- Right side of a lift-off magazine for 20 microplates, 127.76 x 85.48 x 14.35 mm, loaded by hand from above with fingers reaching in at the front.
- Datum: the shaft's middle and the deck it stands on. Shaft inside: 128.4 x 86.4 mm.
- Plates also enter from below, through a 129 x 87 mm deck window; the magazine has 0.3 mm play.
- Two holding fingers, 6 mm wide, 20 mm either side of the middle, reach through the side. They rest on it 5.5 mm up and swing to 15.4 mm; plates stack from 12 mm.
- Joining sheets, 2 mm, M3 screws (sideways, up): rear (57.5, 42.5), (57.5, 155.5), (57.5, 268.5); front (57.5, 45), (50.5, 11.5).
- Mechanism case outside, 2.9 mm screws from inside: ±26 mm at 21 and 102 up, ±24 mm at 126.
- Handle pivot: M4 screw from inside, 289 mm up, 125 N.
- Deck guides: 67.7 mm sideways, 49.3 mm front and rear.
- Ethanol wiping; 300 a year.

One constant section guides the plates over the whole height, so the channel is extruded in 6063-T6, then milled and anodised. It is 304 mm long: 20 plates from 12 mm up reach 299 mm.

The side wall is 3.2 mm thick. The pivot screw's countersink takes 2.5 mm of that, and its head lies 0.3 mm below the surface, so plates slide past. The case's six screws lie as deep: their heads need a 6.3 mm countersink to lie flush, and in a 6.1 mm one a full-size head would stand 0.1 mm proud and plates could catch on it. These six countersinks are therefore 6.9 mm; the heads lie 0.3 mm down, with 1.35 mm of wall left beneath the countersink. The flanges are 3.8 mm and hold the sheets' M3 threads. Its side face stays 0.3 mm clear of the deck guides.

The flanges reach in to 45 mm from the middle, which holds the plates' corners and leaves a 90 mm opening for fingers. Near the top an arc cuts them back to 61 mm, to give the hand more room.

The mouth flares 1.5 mm over 10 mm for loading. The foot flares 0.6 mm, so even a magazine 0.3 mm off centre shows no step to a rising plate.

Two windows, 10 x 12 mm, pass the fingers with 2 mm on each side. Their sills, 5.5 mm up, are the fingers' stop.

The part in FreeCAD (millimetres):

```python
"""Right channel."""

import math

import FreeCAD as App
import Part
from FreeCAD import Vector

SHAFT_X, SHAFT_Y = 64.2, 43.2  # SBS nest, 128.4 x 86.4; the length is set on a gauge
WALL, FLANGE_T, CORNER_R, FLANGE_X, MAG_H = 3.2, 3.8, 3, 45, 304
SIDE_X, SIDE_Y = SHAFT_X + WALL, SHAFT_Y + FLANGE_T
FLANGE_TIP, FLANGE_ARC, FLANGE_R = 61, 48, 80
MOUTH, MOUTH_H, HEEL, HEEL_H = 1.5, 10, 0.6, 3  # lead-ins at the top and the foot of the shaft
TIE_SCREWS = [(57.5, 45), (50.5, 11.5)]
BACK_SCREWS = [(57.5, 42.5 + 113 * i) for i in range(3)]
PIVOT_Z = 289
CASE_BOSSES, CAP_BOSSES = [(y, z) for y in (-26, 26) for z in (21, 102)], [(-24, 126), (24, 126)]
FINGER_Y = 20
SILL_Z = 5.5
WINDOW_W, WINDOW_H, SUNK = 10, 12, 0.3
CASE_SINK, PIVOT_SINK = 6.3 + 2 * SUNK, 2.24 * 4 + 2 * SUNK  # countersinks in the shaft's wall; the heads lie SUNK below it


def pair(x, *rest):
    return [(-x, *rest), (x, *rest)]


CLEAR = {2.5: 2.7, 3: 3.4, 4: 4.5, 5: 5.5}


def facing_back(y):
    """A plane at y whose coordinates are x and z; holes on it run toward +y."""
    return App.Placement(Vector(0, y, 0), App.Rotation(Vector(1, 0, 0), 90))


def holes(plane, points, d, depth, sink=None):
    down = Vector(0, 0, -1)
    tools = []
    for x, y in points:
        tool = Part.makeCylinder(d / 2, depth, Vector(x, y, 0), down)
        if sink:
            head = Part.makeCone(sink / 2, d / 2, (sink - d) / 2, Vector(x, y, 0), down)
            tool = tool.fuse(head)
        tools.append(tool.transformed(plane.toMatrix()))
    return tools


def block(x, y, r):
    """A full-height block from FLANGE_X to x, with its corners at x rounded."""
    box = Part.makeBox(x - FLANGE_X, 2 * y, MAG_H, Vector(FLANGE_X, -y, 0))
    corners = [e for e in box.Edges
               if abs(e.CenterOfMass.x - x) < 0.01 and abs(e.Length - MAG_H) < 0.01]
    return box.makeFillet(r, corners)


def flange_cut():
    start = Vector(FLANGE_X, -SIDE_Y, MAG_H - FLANGE_ARC)
    end = Vector(FLANGE_TIP, -SIDE_Y, MAG_H)
    corner = Vector(FLANGE_X, -SIDE_Y, MAG_H)
    chord = end - start
    sagitta = FLANGE_R - math.sqrt(FLANGE_R**2 - (chord.Length / 2) ** 2)
    middle = (start + end) * 0.5 + Vector(-chord.z, 0, chord.x) * (sagitta / chord.Length)
    wire = Part.Wire([
        Part.Arc(start, middle, end).toShape(),
        Part.LineSegment(end, corner).toShape(),
        Part.LineSegment(corner, start).toShape(),
    ])
    return Part.Face(wire).extrude(Vector(0, 2 * SIDE_Y, 0))


def shaft_outline(z, more):
    x, y = SHAFT_X + more, SHAFT_Y + more
    return Part.makePolygon([Vector(-x, -y, z), Vector(x, -y, z), Vector(x, y, z),
                             Vector(-x, y, z), Vector(-x, -y, z)])


def window(y, z):
    box = Part.makeBox(WALL, WINDOW_W, WINDOW_H, Vector(SHAFT_X, y - WINDOW_W / 2, z))
    return box.makeFillet(2, [e for e in box.Edges if abs(e.Length - WALL) < 0.01])


channel = block(SIDE_X, SIDE_Y, CORNER_R).cut(block(SHAFT_X, SHAFT_Y, 0.5))
channel = channel.cut(flange_cut())
for low, high in (
    ((MAG_H - MOUTH_H, 0), (MAG_H, MOUTH)),
    ((0, HEEL), (HEEL_H, 0)),
):
    channel = channel.cut(Part.makeLoft([shaft_outline(*low), shaft_outline(*high)], True, True))

inside = App.Placement(
    Vector(SHAFT_X, 0, 0),
    App.Rotation(Vector(0, -1, 0), Vector(0, 0, 1), Vector(-1, 0, 0), "ZXY"),
)
tools = [window(y, z) for y, z in pair(FINGER_Y, SILL_Z)]
tools += holes(inside, CASE_BOSSES + CAP_BOSSES, 3.2, WALL, sink=CASE_SINK)
tools += holes(inside, [(0, PIVOT_Z)], CLEAR[4], WALL, sink=PIVOT_SINK)
tools += holes(facing_back(-SIDE_Y), TIE_SCREWS, 3, FLANGE_T)
tools += holes(facing_back(SHAFT_Y), BACK_SCREWS, 3, FLANGE_T)
for tool in tools:
    channel = channel.cut(tool)

result = channel
Part.show(result)
```
